- Front end of a submerged motor pod under a boat: smooths the flow, leads the cables out and holds up the pod's nose.
- Datum: motor axis at the front face of the motor's head. Distances run forward and up.
- Head: 42 mm across, with a pilot 38 mm across and 2 long; two M3 threads 12 mm left and right of the axis. Round the leads its face has a recess 17 × 7 mm and 8 deep, which is filled with resin too.
- Three leads of 3.6 mm, side by side at 4.6 mm, leave the face 13 mm up. They must turn upward with a radius of 11 mm, and be sealed in resin as far as 24 mm up.
- A cable gland, with a nut 30 mm over its corners, hangs 11 mm forward, down to 28 mm above the axis.
- Tunnel roof: flat over a width of 35.6 mm, 34.5 mm up, until 50 mm forward. Two M4 screws with 12 mm washers enter it 42 mm forward, ±9.5 mm across.
- Load at these screws: about 20 N up or down. The hull moves up to 1.5 mm fore and aft against the pod.
- Under water. 300 a year.

Three jobs meet here, and one of them is a curved channel that no drill can make. Sintered PA12 gives cone, channel and hanger in one piece without a mould.

The rounded nose is 42 mm across, like the head, and ends 29 mm ahead of it. Its skirt slips over the pilot. Two sunk screw holes keep the M3 heads out of the flow.

A round pylon, 21 mm across, rises to 24 mm, so it stops 4 mm short of the gland. Inside, a slot 17 × 7 mm follows the leads round their bend and leaves resin on all sides of them.

Ahead of the pylon a 6 mm web carries a foot of 33 × 16 × 5 mm, which just fits on the flat roof. Its two slots are 4.5 mm wide and let the screws float 1.5 mm each way. So the foot holds the nose up, but the hull's movement doesn't push on the pod, as long as the screws don't clamp the foot. Tightened to 1 N m, each would press on it with about 1250 N, and friction would drag the pod along. So they are turned only until their washers touch the foot, and sealant in the threads keeps them there.

The part in CadQuery (millimetres):

```python
"""Nose cone. The leads leave by its pylon, and are potted from there. Its hanger is screwed to the tunnel's roof through slots, so that the hull can move fore and aft against the pod.
Here z runs forward along the motor's axis, with the front face of the motor's head at z = 179, and y is up from the axis; GLAND_Y and HANGER_Y are places along this z, but THRUSTER_Z and TUNNEL_ROOF_Z are heights in the boat, of the motor's axis and of the tunnel's roof."""

import cadquery as cq

THRUSTER_Z = 43.5
TUNNEL_ROOF_Z = 78
TAB_SCREW_X = 9.5
GLAND_Y = 190
HANGER_Y = 221
CLEAR = {2: 2.4, 3: 3.4, 4: 4.5, 6: 6.6, 12: 12.3, 16: 16.3, 20: 20.3}
POD_R = 21
HEAD_FORE = 179
NOSE_TIP = 208
LEAD_Y = 13
POTTING = (17, 7, 8)
LEAD_BEND_R, PYLON_R, PYLON_FOOT = 11, 10.5, 4  # the leads turn up inside the nose cone, and leave by its pylon
PYLON_TOP, LEAD_BEND_Z = LEAD_Y + LEAD_BEND_R, GLAND_Y - LEAD_BEND_R
HANGER_WEB = 6
HANGER_FOOT = (33, 16, 5)
HANGER_FLOAT = 1.5
HANGER_TOP = TUNNEL_ROOF_Z - THRUSTER_Z
NOSE_SCREW_X, NOSE_SEAT_Z, NOSE_PILOT_R = 12, HEAD_FORE + 5, 19


def pair(x, *rest):
    return [(-x, *rest), (x, *rest)]


def potting_room():
    """A slot about the leads' line, from the floor of the head's recess and round their bend up to the pylon's top."""
    start = cq.Workplane("XY", origin=(0, LEAD_Y, LEAD_BEND_Z))
    straight = start.slot2D(*POTTING[:2]).extrude(-(LEAD_BEND_Z - HEAD_FORE + POTTING[2]))
    bend = (
        cq.Workplane("XY", origin=(0, LEAD_Y, LEAD_BEND_Z))
        .slot2D(*POTTING[:2])
        .revolve(90, (0, LEAD_BEND_R, 0), (-1, LEAD_BEND_R, 0))
    )
    return straight.union(bend)


room, (wide, long, thick) = potting_room(), HANGER_FOOT
under, aft, fore = HANGER_TOP - thick, HANGER_Y - long / 2, HANGER_Y + long / 2

web = (
    cq.Workplane("YZ")
    .polyline([
        (0, GLAND_Y),
        (PYLON_TOP, GLAND_Y),
        (PYLON_TOP, aft - thick - 2),
        (under + 1, aft + 1),
        (under + 1, fore),
        (under, fore),
        (0, NOSE_TIP - 1),
    ])
    .close()
    .extrude(HANGER_WEB / 2, both=True)
    .edges(cq.selectors.NearestToPointSelector((0, PYLON_TOP, aft - thick - 2)))
    .fillet(3)
)

foot = (
    cq.Workplane("XZ", origin=(0, HANGER_TOP, HANGER_Y))
    .rect(wide, long)
    .extrude(thick)
    .edges("|Y")
    .fillet(3)
    .pushPoints(pair(TAB_SCREW_X, 0))
    .slot2D(2 * HANGER_FLOAT + CLEAR[4], CLEAR[4], 90)
    .cutBlind(thick)
)

skirt = NOSE_PILOT_R + 0.25
profile = (
    cq.Sketch()
    .polygon([
        (0, HEAD_FORE),
        (skirt, HEAD_FORE),
        (skirt, HEAD_FORE - 1.7),
        (POD_R, HEAD_FORE - 1.7),
        (POD_R, NOSE_TIP - 13),
        (5, NOSE_TIP),
        (0, NOSE_TIP),
        (0, HEAD_FORE),
    ])
    .vertices(cq.selectors.NearestToPointSelector((POD_R, NOSE_TIP - 13, 0)))
    .fillet(26)
    .reset()
    .vertices(cq.selectors.NearestToPointSelector((5, NOSE_TIP, 0)))
    .fillet(10)
    .reset()
)
nose = cq.Workplane("XZ").placeSketch(profile).revolve(360, (0, 0, 0), (0, 1, 0))

pylon = (
    cq.Workplane("XZ", origin=(0, PYLON_TOP, GLAND_Y))
    .circle(PYLON_R)
    .extrude(PYLON_TOP - PYLON_FOOT)
)

result = (
    web.union(foot)
    .union(nose)
    .union(pylon)
    .cut(room)
    .copyWorkplane(cq.Workplane("XY", origin=(0, 0, NOSE_TIP)))
    .pushPoints(pair(NOSE_SCREW_X, 0))
    .cboreHole(CLEAR[3], 2 * 3.2, NOSE_TIP - NOSE_SEAT_Z)
)
```
